A glowing ring marks each side of the robot's head. This part is the left one's light cover.

Take x forward and z up. The ear's centre is at x = 8, z = 46, on the curved flank of the lower head shell. Near there the flank lies 130, 137 and 140 mm from the middle of the head at z = 13, 45 and 74. The upper shell's rim passes just above, crossing z = 74 at x = 0 and falling 3.3 degrees forward, so the ring is a U, open at the top.

LED tape, 6 mm wide and 1.2 mm thick, 1 W, is stuck to the flank along a U of 42 mm radius. Its wires come through a 5 mm hole at (8, 4). A silver cap of 33.7 mm radius fills the middle and must finish flush. A white trim starts at 50.3 mm radius.

The light should look even, with no bright dots. Indoor use, wiped daily. 150 a year.

Even light needs a milky material with some depth over the LEDs, and the back has to follow a doubly curved flank. Printing in opal resin gives both without a tool.

The plate has a 50 mm radius and stands 4 mm off the flank. A channel in its back, 8 mm wide, takes the tape with 1 mm to spare on each side. The channel reaches 1.8 mm from the flank, so 2.2 mm of opal resin remains in front of the LEDs to spread their light. It stops 2 mm short of the upper edge, which closes it against the gap under the shell above.

This depth does not hide the dots of ordinary tape. The LEDs lie 4 - 1.2 = 2.8 mm behind the front, which evens out LEDs about that far apart, but at 60 to 120 a metre they are 8 to 17 mm apart. So the lamp's designer is asked for a dot-free (COB) tape that bends edgewise, with at least 400 LEDs a metre, so at most 2.5 mm apart, and at most 6 mm wide and 1.5 mm thick, glue included. Its LEDs then lie at least 4 - 1.5 = 2.5 mm behind the front, no less than they are apart, and the channel's 1.8 mm leave 0.3 mm of play. The lamp as planned is still the 1.2 mm thick ordinary tape: until it is changed, the ring will show dots, which the brief forbids.

Inside the 16 mm wide ring the plate drops to a floor 1.4 mm thick. The silver cap is bonded onto that floor and ends level with the ring. The floor also joins both legs of the U, so the part keeps its shape while it is printed and glued.

The part in CadQuery (millimetres):

```python
"""Left ear. An opal plate: the lamp lies in a channel behind the rim that the cap leaves free."""

import math
import cadquery as cq

SIDES = (-1, 1)  # rear, front
BOND = 0.15
RIM_Z, RIM_TILT, CROWN_TOP, CHIN_FLOOR = 74, 3.3, 162, -53
CHIN_ROWS = [(-62, -52, 52, 52, 2), (-53, -77, 76, 74, (2, 2.2)), (-37, -110, 96, 98, (2, 2.4)), (-15, -147, 109, 117, (2, 2.7)), (13, -188, 114, 130, (1.95, 2.9)), (45, -224, 118, 137, (1.9, 3)),
             (74, -248, 121, 140, (1.9, 3)), (100, -260, 124, 142, (1.9, 3)), (126, -266, 127, 144, (1.9, 3))]
TRIM = 1.4
EAR_X = 8
EAR_Z = 46
EAR_R = 50
EAR_RING = 16
EAR_H = 4
EAR_TAPE = 6
EAR_TAPE_H = 1.2  # the channel is 0.6 deeper, which also takes a dot-free tape of 1.5


def ring(points):
    return cq.Wire.assembleEdges([cq.Edge.makeSpline(points, periodic=True, parameters=list(range(len(points) + 1)))])


def plan(rear, front, half, full, count=48):
    """Points round an oval that is widest at x = 0; full may differ (behind, ahead)."""
    points = []
    for k in range(count):
        c, s = math.cos(2 * math.pi * k / count), math.sin(2 * math.pi * k / count)
        n = full[c > 0] if isinstance(full, tuple) else full
        r = (abs(c) ** n + abs(s) ** n) ** (-1 / n)
        points.append((r * c * (front if c > 0 else -rear), r * s * half))
    return points


def skin(levels, depth=0, steps=18):
    """A smooth solid through levels of points that rise one above the other, or the solid that far under its surface (above it, if negative)."""
    count, run, rings = len(levels[0]), [0], []
    for low, high in zip(levels, levels[1:]):
        run.append(run[-1] + sum(map(math.dist, low, high)) / count)
    ribs = [cq.Edge.makeSpline([cq.Vector(*level[k]) for level in levels], parameters=run) for k in range(count)]
    for i in range(steps + 1):
        at = run[-1] * i / steps
        points = [rib.positionAt(at, mode="parameter") for rib in ribs]
        round_ways = [(points[(k + 1) % count] - points[k - 1]) * 8 - (points[(k + 2) % count] - points[k - 2]) for k in range(count)]
        points = [p - way.cross(rib.tangentAt(at, mode="parameter")).normalized() * depth for p, way, rib in zip(points, round_ways, ribs)]
        if i in (0, steps):  # flat ends
            z = sum(q.z for q in points) / count
            points = [cq.Vector(p.x, p.y, z) for p in points]
        rings.append(ring(points))
    return cq.Solid.makeLoft(rings)


def head_skin(depth=0):
    """The chin. The levels near the rim lean with it."""
    levels = []
    for z, rear, front, half, full in CHIN_ROWS:
        lean = math.tan(math.radians(RIM_TILT)) * max(0, 1 - abs(z - RIM_Z) / (CROWN_TOP - RIM_Z if z > RIM_Z else RIM_Z - CHIN_FLOOR))
        lean *= z not in (CHIN_ROWS[0][0], CHIN_ROWS[-1][0])
        levels.append([(x, y, z - x * lean) for x, y in plan(rear, front, half, full)])
    return skin(levels, depth)


def ear_block(r, short=0):
    """The ear's side view, drawn out from y = 60 to 200."""
    top = [RIM_Z - 1 - short - (EAR_X + s * r) * math.tan(math.radians(RIM_TILT)) for s in SIDES]
    return (
        cq.Workplane("XZ", origin=(0, 60, 0))
        .moveTo(EAR_X - r, top[0])
        .lineTo(EAR_X - r, EAR_Z - 0.5)
        .tangentArcPoint((EAR_X - 0.5, EAR_Z - r), relative=False)
        .lineTo(EAR_X + 0.5, EAR_Z - r)
        .tangentArcPoint((EAR_X + r, EAR_Z - 0.5), relative=False)
        .lineTo(EAR_X + r, top[1])
        .close()
        .extrude(-140)
    )


def ear_track(r, wide, short=0):
    """The cutter for a U of that middle radius, whose ends stop that short of the plate's upper edge."""
    return ear_block(r + wide / 2, short).cut(ear_block(r - wide / 2, short - 1))


# The layer over the chin that lies inside the outline
ear = ear_block(EAR_R).intersect(head_skin(-EAR_H)).cut(head_skin(-BOND))
ear = ear.cut(ear_block(EAR_R - EAR_RING).translate((0, 0, 0.1)).cut(head_skin(-TRIM - BOND)))
ear = ear.cut(ear_track(EAR_R - EAR_RING / 2, EAR_TAPE + 2, 2).intersect(head_skin(-EAR_TAPE_H - 0.6)))

result = ear
```
